Please design the wheel that turns a small quadcopter's rotor shaft at a sixth of the motor's speed. The pinion has 9 teeth of module 0.3, 20° pressure angle and +0.3 profile shift, and is 3.48 mm over its tips. Its teeth have full thickness, so the backlash is yours. The centres are 9.48 mm apart and may spread by 0.1.

Heights start at the top of the shaft's 3.2 mm head, on which the wheel rests. The shaft is knurled to 2.05 mm up to 3.7. The pinion runs from −0.5 to 3.7. A bush flange, 4 mm across, faces the hub at 4.2, and the rotor needs 0.3 of end play there. Below, at −0.3, a collar of 3.8 mm bore must catch the hub. The housing leaves 19 mm across.

Peak torque is 6 mN m, speed 6,500 rpm, and lift presses the hub on the bush with 0.6 N. Air may be damp. 1,200,000 a year.

Six to one on 9 teeth means 54. I mould the wheel in acetal, which slides well on bronze and hardly swells in damp air. The teeth lie in one half of the mould and the feed is at the hub, so the rim runs true.

Profile shift is −0.3, to match the pinion. The teeth are long, 1.1 modules of addendum, which keeps contact if the centres spread, and 0.06 mm thinner for backlash. That makes the wheel 16.7 mm over its tips. At 6 mN m the teeth carry 6/8.1 = 0.74 N, little for a 2.2 mm face, and the face stays within the pinion's length at both ends of the end play.

The hub is 4.4 mm across, so the collar catches it, and 3.9 mm long, which leaves the 0.3 mm to the bush. Its 2.0 mm bore grips the knurl by 0.05 mm. Between hub and rim a 0.9 mm web with six 2.4 mm holes saves mass.

The model, in CadQuery:

```python
"""Main gear."""

import math
import cadquery as cq

WALL = 0.9  # of the web
LEAD = 0.3  # chamfer that leads a peg, bush or shaft into its hole
MODULE = 0.3
GEAR_TEETH = 54
SHIFT = 0.3
GEAR_ADDENDUM, BACKLASH = 1.1, 0.06  # the wheel has the long teeth and takes all the thinning, so that the pinion keeps its tips
GEAR_HUB_D = 4.4
GEAR_HUB_L = 3.9
GEAR_FACE = 2.2
GEAR_LIFT = 1.0
GEAR_BORE = 2.0


def tan(degrees):
    return math.tan(math.radians(degrees))


def polar(r, degrees):
    return r * math.cos(math.radians(degrees)), r * math.sin(math.radians(degrees))


def toothed(teeth, shift, addendum=1.0, thinned=0.0):
    """An involute spur outline of 20 degrees with a tooth on +x."""
    pitch = MODULE * teeth / 2
    base, root, tip = pitch * math.cos(math.radians(20)), pitch - MODULE * (1.25 - shift), pitch + MODULE * (addendum + shift)
    involute = lambda r: math.degrees(math.sqrt((r / base) ** 2 - 1) - math.acos(base / r))
    half = lambda r: math.degrees((MODULE * (math.pi / 2 + 2 * shift * tan(20)) - thinned) / 2 / pitch) + involute(pitch) - involute(max(r, base))
    middle = (root + tip) / 2
    outline = cq.Workplane("XY").moveTo(*polar(root, -half(root)))
    for k in range(teeth):
        at, gap = 360 * k / teeth, 180 / teeth
        outline = (
            outline
            .threePointArc(polar(middle, at - half(middle)), polar(tip, at - half(tip)))
            .threePointArc(polar(tip, at), polar(tip, at + half(tip)))
            .threePointArc(polar(middle, at + half(middle)), polar(root, at + half(root)))
            .threePointArc(polar(root, at + gap), polar(root, at + 2 * gap - half(root)))
        )
    return outline.close()


def make_main_gear():
    wheel = (
        toothed(GEAR_TEETH, -SHIFT, GEAR_ADDENDUM, BACKLASH)
        .extrude(GEAR_FACE)
        .rotate((0, 0, 0), (0, 0, 1), 180 / GEAR_TEETH)
        .translate((0, 0, GEAR_LIFT))
    )
    recess = cq.Workplane("XY", origin=(0, 0, GEAR_LIFT + WALL)).circle(13.4 / 2).extrude(GEAR_FACE - WALL)
    hub = cq.Workplane("XY").circle(GEAR_HUB_D / 2).extrude(GEAR_HUB_L)
    holes = cq.Workplane("XY").polarArray(4.5, 0, 360, 6).circle(1.2).extrude(GEAR_HUB_L)
    bore = cq.Workplane("XY").circle(GEAR_BORE / 2).extrude(GEAR_HUB_L)
    return (
        wheel.cut(recess)
        .union(hub)
        .cut(holes)
        .cut(bore)
        .faces("<Z")
        .edges(cq.selectors.RadiusNthSelector(0))
        .chamfer(LEAD)
    )


result = make_main_gear()
```
